This part locks a machine's lid. It slides level through a plastic housing, 6 mm out and back. Datum: its axis and the housing's front face.

- Guide: a 6 mm bore, 12 mm long, ending at the front face. Behind it is a slot 8.4 mm wide.
- Drive: a plunger 8.5 mm below the axis, with an M3 stud 4 mm long. Drawn back, its shoulder is 22 mm behind the front face, and our part must be flush. A 3.5 N spring pushes it out.
- Lid: its face passes 1.5 mm in front of the housing and has a catch of 8.5 mm bore. As the lid comes down, a ramp 30° from the vertical, 2.4 mm deep, must push the part back.
- Sensor: inductive, pointing up, 13.5 mm behind the front face and 12.2 mm below the axis. It must see the part only when it is right out.

The lid can pull up with 120 N. Corrosive drips (photoresist, IPA, TMAH, dilute HF) must not get past the bore. 50 a year.

A 5.84 mm rod with an offset tab does all of it. It is turned from one bar; the tab is then milled from a collar and the nose bevelled. 17-4PH is magnetic, so the inductive sensor sees it well. It resists photoresist, IPA and TMAH, but dilute HF attacks it: such drips must be wiped off with water at once, in HF-proof gloves, and a pitted rod replaced.

The tab is 4 mm thick and holds the plunger's stud in an M3 thread, which also keeps the bevel uppermost. It meets the back of the guide after 6 mm and ends the stroke. Its lower end then stands 0.5 mm over the sensor.

Right out, the nose reaches 4.5 mm past the lid's face. A 30° bevel 3.1 mm long and the ramp's 2.4 mm together cover that, so the closing lid can't land on a blunt end.

A groove takes an O-ring of 4 × 1 mm, squeezed only 10% so that the spring can still move it. The groove's 4.2 mm core is the weakest section: at worst 120 × 9.75 / 7.3 = 160 MPa.

The model, in build123d:

```python
"""Lock bolt. Its axis is z, from the tab's back at z = 0 to the nose; y is up. LOCK_FRONT and LID_FRONT are the housing's front and back, measured from the machine's middle."""

import math
from build123d import *

LID_FRONT = -202
LOCK_FRONT = -241
BOLT_D = 6
BOLT_PLAY = 0.16
SOLENOID_L = 30
SOLENOID_DROP = 8.5
SOLENOID_SUNK = 13
TAB_W = 6.4
TAB_T = 4
WIPER_BACK = 9
WIPER_GROOVE_W = 1.5
WIPER_GROOVE = 0.9
LEAD_IN, BOLT_BEVEL_H, TONGUE_RAMP_H = 30, 5.5, 4.2  # bevel and ramp, at that angle from the upright, push a sprung bolt back
BOLT_BEVEL, TONGUE_RAMP = (high * math.tan(math.radians(LEAD_IN)) for high in (BOLT_BEVEL_H, TONGUE_RAMP_H))
BOLT_Y = LID_FRONT + SOLENOID_SUNK - SOLENOID_L
BOLT_L = BOLT_Y - LOCK_FRONT
HIGH = (Align.CENTER, Align.CENTER, Align.MAX)
FACING = {"+z": (0, 0, 0), "-z": (180, 0, 0), "+x": (0, 90, 0), "-x": (0, -90, 0), "+y": (-90, 0, 0), "-y": (90, 0, 0)}


def seat(x, y, z, facing="+z"):
    """The place of a screw or fitting whose head looks that way."""
    return Location((x, y, z), FACING[facing])


def contour(*corners):
    """A polygon; a third number rounds that corner."""
    with BuildSketch() as shape:
        with BuildLine():
            Polyline(*[c[:2] for c in corners], close=True)
        make_face()
        for c in corners:
            if len(c) == 3:
                fillet(shape.vertices().sort_by_distance((*c[:2], 0))[0], c[2])
    return shape.sketch


def turned(*corners):
    """A contour of (r, z), revolved about z."""
    section = contour(*corners)
    with BuildPart() as body:
        with BuildSketch(Plane.XZ):
            add(section)
        revolve(axis=Axis.Z)
    return body.part


def drill(places, d, depth):
    with Locations(*places):
        Cylinder(d / 2, depth, align=HIGH, mode=Mode.SUBTRACT)


def groove(radii, zs):
    add(turned((radii[0], zs[0]), (radii[1], zs[0]), (radii[1], zs[1]), (radii[0], zs[1])), mode=Mode.SUBTRACT)


def bolt_as_turned():
    r, disc, wiper = (BOLT_D - BOLT_PLAY) / 2, SOLENOID_DROP + TAB_W / 2 + 0.3, BOLT_L - WIPER_BACK
    with BuildPart() as bolt:
        add(turned((0, 0), (disc, 0), (disc, TAB_T), (r, TAB_T), (r, BOLT_L), (0, BOLT_L)))
        groove((BOLT_D / 2 - WIPER_GROOVE, r), (wiper - WIPER_GROOVE_W / 2, wiper + WIPER_GROOVE_W / 2))
    return bolt.part


blank = bolt_as_turned()
bevel = Plane.YZ * contour((BOLT_D / 2, BOLT_L), (BOLT_D / 2 - BOLT_BEVEL_H, BOLT_L), (BOLT_D / 2, BOLT_L - BOLT_BEVEL))
with BuildPart() as bolt:
    add(blank)
    with BuildSketch():
        with Locations((0, -SOLENOID_DROP / 2)):
            SlotCenterToCenter(SOLENOID_DROP, TAB_W, rotation=90)
    extrude(amount=BOLT_L, mode=Mode.INTERSECT)
    extrude(bevel, BOLT_D, both=True, mode=Mode.SUBTRACT)
    drill([seat(0, -SOLENOID_DROP, 0, "-z")], 3, TAB_T)  # M3

result = bolt.part
```
